Between a 6,300 rpm motor and a robot's 70 rpm wheel lie three intermediate shafts, each 14.7 mm from the next. The motor's pinion has 12 teeth of module 0.6, shifted by +0.3; the gear on the wheel's shaft has 37, shifted by −0.3. One gear design should serve all three shafts, six in a robot and 600,000 a year. It turns on a fixed steel pin of 2 mm between two thrust faces 7.9 apart, and each shaft stands 4 mm further along the axis than the one before. The neighbouring shaft's boss has a radius of 2.6. When the wheel jams it bears 0.36 N m, which is 32 N at the last pair of teeth, over 3.7 mm of width. Grease is put in once, for life.

A total of 90 to 1 over four equal stages means 37 to 12 at each, so every shaft can take the same double gear: a wheel of 37 teeth, 3 thick, with a pinion of 12 teeth, 4.5 long, on top. Together they are 7.5 long and keep 0.4 of end play. With the step of 4 from shaft to shaft, each pinion covers the whole wheel of the next double gear, and these wheels pass each other with 1 mm between.

The wheel's tips lie at 11.5, clear of the next shaft's boss. The pinion's teeth are shifted outward, which thickens their roots. At a jam they see 32 / (3.7 × 0.6 × 0.33) = 44 MPa, which acetal bears. It also slides well on steel and hardly swells in damp. But the sum takes rounded roots: sharp corners would raise the stress well above it, and acetal would crack there under repeated jams. So the roots of wheel and pinion have a radius of 0.15. It fits below the mating tips, which leave 14.7 − 11.52 − 3.03 = 0.15 at the pinion and more at the wheel.

It is moulded, with a ring-shaped recess in the wheel's face that brings rim, web and hub to about 2 mm, so that it shrinks evenly. The gate is on the rim, away from the thrust face. The bore is 2.2, with a lead-in.

The model, in CadQuery:

```python
"""Wheel cluster gear."""

from math import acos, cos, degrees, hypot, pi, radians, sin, tan
import cadquery as cq

PIN_RUN = 2.2
LEAD_IN = 0.4
WHEEL_MODULE, WHEEL_PINION, WHEEL_GEAR, WHEEL_SHIFT = 0.6, 12, 37, 0.3
CLUSTER_H = 7.5
ROOT_FILLET = 0.15  # keeps the teeth from cracking at a jam, and stays below the mating tips


def seat(d, z0, z1, lead=LEAD_IN):
    """A plain hole with a lead-in at its mouth, z0."""
    return turned([(0, z0), (d / 2 + lead, z0), (d / 2, z0 + (lead if z1 > z0 else -lead)), (d / 2, z1), (0, z1)])


def turned(section):
    """A section (r, z), revolved about Z."""
    return cq.Workplane("XZ").polyline(section).close().revolve(360, (0, 0, 0), (0, 1, 0))


def teeth(module, count, shift, z0, z1):
    """Involute teeth of 20 degrees with rounded roots, thinned for backlash. A wheel has a tooth on +X, a pinion a gap."""
    pitch, pressure = module * count / 2, radians(20)
    base, root = pitch * cos(pressure), pitch - module * (1.25 - shift)
    tip = pitch + module * (shift + (0.88 if shift > 0 else 1))
    thick = module * (pi / 2 + 2 * shift * tan(pressure) - (0.04 if shift > 0 else 0.12))
    start = max(base, root)

    def half(r):
        a = acos(min(base / r, 1))
        return degrees(thick / (2 * pitch) + tan(pressure) - pressure - tan(a) + a)

    def spot(r, angle):
        return (r * cos(radians(angle)), r * sin(radians(angle)))

    step, flank = 360 / count, (start + tip) / 2
    profile = cq.Workplane("XY", origin=(0, 0, z0))
    for k in range(count):
        middle = step * (k + 0.5 * (shift > 0))
        foot = spot(root, middle - half(start))
        profile = profile.lineTo(*foot) if k else profile.moveTo(*foot)
        profile = (
            profile.lineTo(*spot(start, middle - half(start)))
            .threePointArc(spot(flank, middle - half(flank)), spot(tip, middle - half(tip)))
            .lineTo(*spot(tip, middle + half(tip)))
            .threePointArc(spot(flank, middle + half(flank)), spot(start, middle + half(start)))
            .lineTo(*spot(root, middle + half(start)))
        )
    return (
        profile.close()
        .extrude(z1 - z0)
        .edges("|Z")
        .filter(lambda e: hypot(e.Center().x, e.Center().y) < root + 0.01)
        .fillet(ROOT_FILLET)
    )


result = (
    teeth(WHEEL_MODULE, WHEEL_GEAR, -WHEEL_SHIFT, 0, 3)
    .union(teeth(WHEEL_MODULE, WHEEL_PINION, WHEEL_SHIFT, 3, CLUSTER_H))
    .cut(turned([(3.2, 0), (8.5, 0), (8.3, 1.2), (3.4, 1.2)]))
    .cut(seat(PIN_RUN, 0, CLUSTER_H))
)
```
